It closes the back of a chuck and keeps the scroll ring in its place. All heights are from the chuck's back, z = 0.

- The cavity is 70 mm across. In its middle stands a hub, 39.95 mm across with a 22 mm bore, whose rear face lies at z = 7.5. The hub has three M3 threads on a 31 mm circle at 0°, 120° and 240°.
- The scroll turns on the hub. Its rear seat lies at z = 30, from radius 20 to 24.5, and it may have only a few tenths of end play.
- Three pinions lie radially at z = 20.5, at 60°, 180° and 300°. Their 8 mm noses enter the hub, and their teeth begin at radius 24.5.
- The back plate's spigot reaches in to z = 3.
- Gear forces push the scroll forward, so the cover bears only its weight, under 0.2 kg.
- Grease inside, dust outside. 400 a year.

The scroll's seat lies 22.5 mm in front of the hub's rear face, with the pinions in between. A flat disc cannot reach it, so the cover is a disc with a tall ring that stands between hub and teeth.

The ring runs from radius 20.15 to 23.5, 1 mm short of the pinions' teeth, and ends at z = 29.85. The scroll keeps 0.15 mm there. Three notches, 10 mm wide and open at the top, let the cover slide on past the 8 mm noses. They start at z = 15, 1.5 mm behind the noses, so the ring stays whole below.

The disc is 3.5 mm thick and 69.7 mm across, close enough to the cavity's wall to hold grease in. Its back lies at z = 4, clear of the spigot by 1 mm, and the M3 screws are countersunk to keep that gap.

Loads are slight. Cast iron bar turns easily and runs well against a greased steel ring.

The part in build123d (millimetres):

```python
"""Back cover."""

from math import cos, radians, sin
from build123d import *

CLEAR = {2: 2.4, 3: 3.4, 4: 4.5, 5: 5.5, 6: 6.6, 8: 9}
CHUCK_BORE = 22
CAVITY_D = 70
HUB_D = 40
HUB_Z = 7.5
COVER_T = 3.5
COVER_RING = 47
COVER_NOTCH = 10
COVER_CIRCLE = 31
COVER_SINK, COVER_PLAY, NOTCH_Z = 6.72, 0.15, 15
PINION_ANGLE = 60
SCROLL_SEAT = 30
ON_Z = (Align.CENTER, Align.CENTER, Align.MIN)
FLIP = Rot(180, 0, 0)


def polar(r, angle, centre=(0, 0)):
    return centre[0] + r * cos(radians(angle)), centre[1] + r * sin(radians(angle))


def ring(circle, n, start=0):
    return [polar(circle / 2, start + 360 * k / n) for k in range(n)]


def turned(profile):
    """A solid of revolution about z, from its (radius, z) corners."""
    with BuildPart() as part:
        with BuildSketch(Plane.XZ):
            Polygon(*profile, align=None)
        revolve(axis=Axis.Z)
    return part.part


def cover_profile():
    """Its ring reaches up between the pinions and holds the scroll."""
    low, top, hub, rim = HUB_Z - COVER_T, SCROLL_SEAT - COVER_PLAY, HUB_D / 2 + 0.15, CAVITY_D / 2 - 0.15
    return [(CHUCK_BORE / 2, low), (rim, low), (rim, HUB_Z), (COVER_RING / 2, HUB_Z), (COVER_RING / 2, top),
            (hub, top), (hub, HUB_Z), (CHUCK_BORE / 2, HUB_Z)]


with BuildPart() as cover:
    add(turned(cover_profile()))
    with Locations((0, 0, NOTCH_Z)), PolarLocations(HUB_D / 2, 3, PINION_ANGLE):
        Box(COVER_NOTCH, COVER_NOTCH, SCROLL_SEAT, align=ON_Z, mode=Mode.SUBTRACT)
    with Locations(*[Pos(*at, HUB_Z - COVER_T) * FLIP for at in ring(COVER_CIRCLE, 3)]):
        CounterSinkHole(CLEAR[3] / 2, COVER_SINK / 2, COVER_T, 90)

result = cover.part
```
